On a stone saw, this part is bolted upright to the front of a travelling saddle and guides the slide that carries the blade. From the middle of the saddle's seat: eight M12 threads lie at ±95 mm across and ±125 and ±205 mm up; the slide's flanges run 40 mm ahead of the seat, are 25 mm thick and 913 mm long, and reach 180 mm left and 173 mm right, where a 6 mm gib fills the gap. Their lower ends travel from −650 to −350 mm. The lifting nut's bracket, 160 × 70 mm, sits at −20 across and +65 up, with M12 screws at ±62 and ±18 mm. An M16 stop screw stands at −20, −326. In a jam with the slide right down, it pushes 9.3 kN to or from the ways, 215 mm below the seat's lower edge. The seat is two pads, 407 mm wide, from 101 to 225 mm above and below its middle. Spray is about, oil is piped in, and our mill is one metre long. 40 a year.

The part is a wide, stiff channel with bosses and pads, which suits a sand casting in grey iron. Iron also makes a good sliding face.

It is 925 mm long, which the mill can take in one setting. With the slide right up, 695 mm of flange is still guided.

The ways are 55 mm wide and about 36 mm thick, and the floor between them is 24 mm. Walls 28 mm wide stand beside the ways and take the keepers' M10 threads. In a jam the section below the saddle sees 9.3 kN × 215 mm = 2.0 kN·m, or about 34 MPa at the walls' edges.

The floor is cast 12 mm behind the ways, so in front only ways, keeper ledges, bracket seat and stop boss are milled. At the rear, two raised pads meet the saddle.

Four threaded holes in the right wall adjust the gib. Each way has a short cross groove fed with oil from behind. Two dowel holes are finished together with the saddle once the guide stands square.

The model, in FreeCAD:

```python
"""Lift guide.

x runs right, y up and z toward the operator. The origin is on the plane of the ways, 40 mm ahead of the middle of the saddle's seat.
"""

import math

import FreeCAD as App
import Part
from FreeCAD import Vector

PITCH = {4: 0.7, 5: 0.8, 6: 1, 8: 1.25, 10: 1.5, 12: 1.75, 16: 2, 20: 2.5}  # ISO 261 coarse
TAP_DRILL = {4: 3.3, 5: 4.2, 6: 5, 8: 6.8, 10: 8.5, 12: 10.2, 16: 14, 20: 17.5}
CLEAR = {4: 4.5, 5: 5.5, 6: 6.6, 8: 9, 10: 11, 12: 13.5, 16: 17.5, 20: 22}  # ISO 273 medium
PLAY = 0.05  # slideways, spigots and slip fits
STOCK = 3  # machining stock on castings and weldments
DRAFT = 1.2
CLAMP_HOLE = 6.6  # holds a casting on the mill's table
OIL_GROOVE = (12, 1.5)  # width and depth, across a way
SIDES = (-1, 1)


def grid(xs, ys):
    return [(x, y) for x in xs for y in ys]


def both(value):
    return (-value, value)


DOWEL = 10  # reamed through guide and saddle once these are aligned and bolted
BEAM_Z = 1625
NUT_L = 70
BRACKET_W = 160
BRACKET_SCREWS = grid(both(62), both(18))
SADDLE_Y = 430
SKIN = 4
PAD_VS = (100, 226)  # where saddle and lift guide meet
GUIDE_OIL_V = 255
GUIDE_GROOVE_XS = (142, 164)
GUIDE_OIL = grid(both(sum(GUIDE_GROOVE_XS) / 2), (GUIDE_OIL_V,))
GUIDE_Y, GUIDE_HALF, GUIDE_VS, GUIDE_GAP, GUIDE_RECESS = 390, 208, (1045 - BEAM_Z, 1970 - BEAM_Z), 180, 12
GUIDE_SCREWS, GUIDE_DOWELS = grid(both(95), (-205, -125, 125, 205)), [(-50, -205), (50, 205)]
GUIDE_CLAMPS = grid(both(85), (-530, -310, 0, 310))
Z_KEEPER_X, Z_KEEPER_VS, Z_GIB_VS = 194, [-420 + 140 * k for k in range(7)], (-350, -70, 70, 350)
GUIDE_MID, GUIDE_WAY, STOP_BOSS = sum(GUIDE_VS) / 2, 125, 44
Z_RANGE = (-200, 100)
Z_SCREW_X = -20
Z_NUT_Z = 1690
SLIDE_TOP = 2100
SLIDE_L = 935
SLIDE_FLANGE = 25
SLIDE_FLOOR = 22 - SLIDE_L
Z_STOP_HEAD = 24
Z_STOP = (Z_SCREW_X, SLIDE_TOP - BEAM_Z + SLIDE_FLOOR + Z_RANGE[1] + Z_STOP_HEAD / 2)  # between the slide's floor and its rib

THROUGH = 300
UP, DOWN, LEFT = Vector(0, 0, 1), Vector(0, 0, -1), Vector(-1, 0, 0)


def at(points, z):
    return [Vector(x, y, z) for x, y in points]


def block(xs, ys, zs):
    """A box between two x, two y and two z."""
    return Part.makeBox(xs[1] - xs[0], ys[1] - ys[0], zs[1] - zs[0], Vector(xs[0], ys[0], zs[0]))


def round_oblong(xs, ys, z, radius):
    (x0, x1), (y0, y1), r = xs, ys, radius
    return Part.Wire([
        Part.makeLine(Vector(x0 + r, y0, z), Vector(x1 - r, y0, z)),
        Part.makeCircle(r, Vector(x1 - r, y0 + r, z), UP, 270, 360),
        Part.makeLine(Vector(x1, y0 + r, z), Vector(x1, y1 - r, z)),
        Part.makeCircle(r, Vector(x1 - r, y1 - r, z), UP, 0, 90),
        Part.makeLine(Vector(x1 - r, y1, z), Vector(x0 + r, y1, z)),
        Part.makeCircle(r, Vector(x0 + r, y1 - r, z), UP, 90, 180),
        Part.makeLine(Vector(x0, y1 - r, z), Vector(x0, y0 + r, z)),
        Part.makeCircle(r, Vector(x0 + r, y0 + r, z), UP, 180, 270),
    ])


def drafted(xs, ys, zs, radius, draft=DRAFT):
    """An oblong that narrows by the draft from the first z to the second, where its corners have the radius."""
    (x0, x1), (y0, y1) = sorted(xs), sorted(ys)
    inset = abs(zs[1] - zs[0]) * math.tan(math.radians(draft))
    wide = round_oblong((x0, x1), (y0, y1), zs[0], radius + inset)
    narrow = round_oblong((x0 + inset, x1 - inset), (y0 + inset, y1 - inset), zs[1], radius)
    return Part.makeLoft([wide, narrow], True, True)


def blend_pads(casting, z):
    """Rounds the roots of the pads that stand on the wall at this z."""
    roots = [
        e for e in casting.Edges
        if abs(e.CenterOfMass.z - z) < 0.01
        and abs(e.CenterOfMass.x) < GUIDE_HALF - 3
        and abs(e.CenterOfMass.y) < PAD_VS[1] + 1
    ]
    return casting.makeFillet(2, roots)


def cast_boss(point, diameter, zs):
    """A round boss that has this diameter at the second z, and draft toward the first."""
    height = zs[1] - zs[0]
    foot = diameter / 2 + height * math.tan(math.radians(DRAFT))
    return Part.makeCone(foot, diameter / 2, height, Vector(point[0], point[1], zs[0]))


def drill(places, diameter, depth, way=DOWN):
    return [Part.makeCylinder(diameter / 2, depth, place, way) for place in places]


def pierce(points, diameter):
    """Holes right through, along z."""
    return drill(at(points, THROUGH / 2), diameter, THROUGH)


def drill_blind(places, diameter, depth):
    tip = diameter / 2 / math.tan(math.radians(59))
    tips = [Part.makeCone(diameter / 2, 0, tip, place + DOWN * depth, DOWN) for place in places]
    return drill(places, diameter, depth) + tips


def tap(places, size, depth):
    """Blind threads, drilled three pitches deeper."""
    return drill_blind(places, TAP_DRILL[size], depth + 3 * PITCH[size]) + drill(places, size, depth)


def oil_groove(xs, y, floor):
    (x0, x1), r = sorted(xs), OIL_GROOVE[0] / 2
    outline = Part.Wire([
        Part.makeLine(Vector(x0, y - r, floor), Vector(x1, y - r, floor)),
        Part.makeCircle(r, Vector(x1, y, floor), UP, -90, 90),
        Part.makeLine(Vector(x1, y + r, floor), Vector(x0, y + r, floor)),
        Part.makeCircle(r, Vector(x0, y, floor), UP, 90, 270),
    ])
    return Part.Face(outline).extrude(UP * OIL_GROOVE[1])


def recess(ys, top):
    """The hollow between the ways, with draft on its walls and round corners along its floor."""
    foot = GUIDE_WAY - (top + GUIDE_RECESS) * math.tan(math.radians(2))
    profile = Part.makePolygon([
        Vector(-GUIDE_WAY, ys[0], top),
        Vector(-foot, ys[0], -GUIDE_RECESS),
        Vector(foot, ys[0], -GUIDE_RECESS),
        Vector(GUIDE_WAY, ys[0], top),
        Vector(-GUIDE_WAY, ys[0], top),
    ])
    hollow = Part.Face(profile).extrude(Vector(0, ys[1] - ys[0], 0))
    corners = [e for e in hollow.Edges if abs(e.CenterOfMass.z + GUIDE_RECESS) < 0.01 and abs(e.CenterOfMass.x) > 1]
    return hollow.makeFillet(6, corners)


def lift_guide_casting():
    """Parted at the rear wall; z points at the operator, from the ways."""
    rear, far, top = GUIDE_Y - SADDLE_Y, (GUIDE_VS[0] - 40, GUIDE_VS[1] + 40), SLIDE_FLANGE + STOCK
    nut_v = Z_NUT_Z - BEAM_Z
    casting = drafted(both(GUIDE_HALF + 1), (GUIDE_VS[0], GUIDE_VS[1] + STOCK), (rear + SKIN, top), 8)
    casting = casting.cut(recess(far, top + 1))
    pads = [
        drafted(
            (Z_SCREW_X - BRACKET_W / 2, Z_SCREW_X + BRACKET_W / 2),
            (nut_v - NUT_L / 2, nut_v + NUT_L / 2),
            (-GUIDE_RECESS, STOCK), 10, draft=5,
        ),
        cast_boss(Z_STOP, STOP_BOSS, (-GUIDE_RECESS, STOCK)),
    ]
    for side in SIDES:
        pads.append(drafted(both(GUIDE_HALF - 4), [side * v for v in PAD_VS], (rear + SKIN, rear - STOCK), 12, draft=10))
    casting = casting.multiFuse(pads).removeSplitter()
    return blend_pads(casting, rear + SKIN)


Z_BRACKET_HOLES = [(Z_SCREW_X + x, Z_NUT_Z - BEAM_Z + v) for x, v in BRACKET_SCREWS]
LEDGE = SLIDE_FLANGE + PLAY

rear = GUIDE_Y - SADDLE_Y
guide = lift_guide_casting()
guide = guide.common(block(both(GUIDE_HALF + 2), (GUIDE_VS[0] - 1, GUIDE_VS[1]), (rear, LEDGE)))
guide = guide.cut(block(both(GUIDE_GAP), GUIDE_VS, (0, LEDGE)))

holes = pierce(GUIDE_CLAMPS, CLAMP_HOLE)
for side in SIDES:
    holes.append(oil_groove([side * x for x in GUIDE_GROOVE_XS], GUIDE_OIL_V, -OIL_GROOVE[1]))
holes += pierce(GUIDE_OIL, TAP_DRILL[8])
holes += drill(at(GUIDE_OIL, rear + SKIN), 8, 12, UP)
holes += pierce([*GUIDE_SCREWS, *Z_BRACKET_HOLES], CLEAR[12])
holes += drill(at(GUIDE_SCREWS, 0), 20, GUIDE_RECESS + 3)
holes += drill(at(Z_BRACKET_HOLES, rear), 20, 15, UP)
holes += pierce(GUIDE_DOWELS, DOWEL)
holes += pierce([Z_STOP], 16)
holes += tap(at(grid(both(Z_KEEPER_X), [GUIDE_MID + v for v in Z_KEEPER_VS]), LEDGE), 10, 24)
gib_holes = [Vector(GUIDE_HALF + 1, GUIDE_MID + v, LEDGE / 2) for v in Z_GIB_VS]
holes += drill(gib_holes, 10, GUIDE_HALF + 1 - GUIDE_GAP, LEFT)
holes += drill(gib_holes, 22, 3, LEFT)

result = guide.cut(holes).removeSplitter()
Part.show(result)
```
